This cover closes the rod end of a small air cylinder, guides the rod and locates the cylinder on the user's plate. Measure from the barrel's front face, rearward positive, in mm.

- Barrel: seat 34 across to a step at 4.3; mouth 33.1 there, narrowing to a 32.04 bore from 5.7 to 8.3, where it widens again to a 33.1 relief under the airway.
- Circlip: its groove ends at 3.3; the eyes leave 27 clear across.
- User's plate: 22 mm hole, for an h9 boss 3 proud.
- Rod: 12 f7, sliding 10.
- Bought parts to house: bush 12 x 14 x 6, rod seal with wiper 12 x 17 x 3, O-ring 29 x 1.5.
- Piston bumper, 22 across: strikes the inner face at 8.5 with up to 2.5 kN.

Air reaches 13.5 bar at proof, from -5 to 70 °C. The rod must run true to the bore.

Everything here is round, so it is turned from 6061-T6 bar and anodised. The 34 mm seat has play, so I centre the cover with a 31.96 mm pilot in the bore itself. Pilot, flange, bush seat and seal grooves come from one chucking, which keeps the rod true to the bore.

A 1 mm flange fills the space between the step and the circlip's groove. The O-ring sits on the pilot in a 29.6 mm groove: the gland is 1.22 mm deep and squeezes the 1.5 mm cord by a fifth. On its way in the ring stands at 32.6 mm, so it touches neither the circlip groove nor the mouth.

The boss must be there for the plate, so the rod seal goes inside it, in a 17 mm groove with 2.5 mm of wall outside. The bush is pressed from the rear against a shoulder, and the rod hole ahead of it is opened to 12.5 mm to stay off the rod.

CAD program (build123d, mm):

```python
"""Front cover."""

from build123d import *

BORE = 32
EDGE = 0.3  # broken edges and lead-ins
SEAT_D = 34
FRONT_STEP_AT = 4.3
CLIP_AT = 1.7  # the lip before the groove is twice as thick as the groove is deep; it takes every forward stop
CLIP_GROOVE_WIDTH = 1.6
COVER_D = SEAT_D - 0.1  # anodising takes 0.03 of the play
COVER_FACE_AT = CLIP_AT + CLIP_GROOVE_WIDTH
COVER_EDGE = 0.15  # leaves the front cover a land on its step
INNER_FACE_AT = 8.5  # of the front cover
PILOT_D = BORE - 0.04  # centres the front cover in the bore itself
PILOT_GROOVE_D = 29.6
PILOT_GROOVE_AT = 5.7
BOSS_D = 21.96  # locating boss, 22 h9 once it is anodised
BOSS_PROUD = 3
BOSS_EDGE = 0.4
BOSS_MOUTH = 14.5
ROD_GROOVE_D = 17
ROD_GROOVE_AT = -1.7
SEAL_GROOVE_WIDTH = 3.15  # for the rod seal
ROD_HOLE = 12.5
BUSH_D = 14  # H7 seat for a wrapped bush, ISO 3547
BUSH_LENGTH = 6
RING_GROOVE_WIDTH = 2


def outline(plane, *corners):
    with BuildSketch(plane) as sketch:
        with BuildLine():
            Polyline(*corners, close=True)
        make_face()
    return sketch.sketch


def half_section(*corners):
    """What is revolved about z, from (diameter, z) corners."""
    return outline(Plane.XZ, *[(d / 2, z) for d, z in corners])


def band(inside, outside, start, width):
    """The half section of a plain ring or groove."""
    return half_section((inside, start), (outside, start), (outside, start + width), (inside, start + width))


nose, inner, bush_at = -BOSS_PROUD, INNER_FACE_AT, INNER_FACE_AT - BUSH_LENGTH
with BuildPart() as cover:
    revolve(half_section(
        (0, nose), (BOSS_D - 2 * BOSS_EDGE, nose), (BOSS_D, nose + BOSS_EDGE), (BOSS_D, COVER_FACE_AT), (COVER_D, COVER_FACE_AT),
        (COVER_D, FRONT_STEP_AT - COVER_EDGE), (COVER_D - 2 * COVER_EDGE, FRONT_STEP_AT), (PILOT_D, FRONT_STEP_AT),
        (PILOT_D, inner - EDGE), (PILOT_D - 2 * EDGE, inner), (0, inner)), Axis.Z)
    # Mouth for the wiper lip, and the seat of the bush
    revolve(half_section(
        (0, nose), (BOSS_MOUTH + EDGE, nose), (BOSS_MOUTH, nose + EDGE / 2), (BOSS_MOUTH, ROD_GROOVE_AT), (ROD_HOLE, ROD_GROOVE_AT),
        (ROD_HOLE, bush_at), (BUSH_D, bush_at), (BUSH_D, inner - EDGE), (BUSH_D + 2 * EDGE, inner), (0, inner)), Axis.Z, mode=Mode.SUBTRACT)
    revolve(band(0, ROD_GROOVE_D, ROD_GROOVE_AT, SEAL_GROOVE_WIDTH), Axis.Z, mode=Mode.SUBTRACT)
    revolve(band(PILOT_GROOVE_D, SEAT_D, PILOT_GROOVE_AT, RING_GROOVE_WIDTH), Axis.Z, mode=Mode.SUBTRACT)

result = cover.part
```
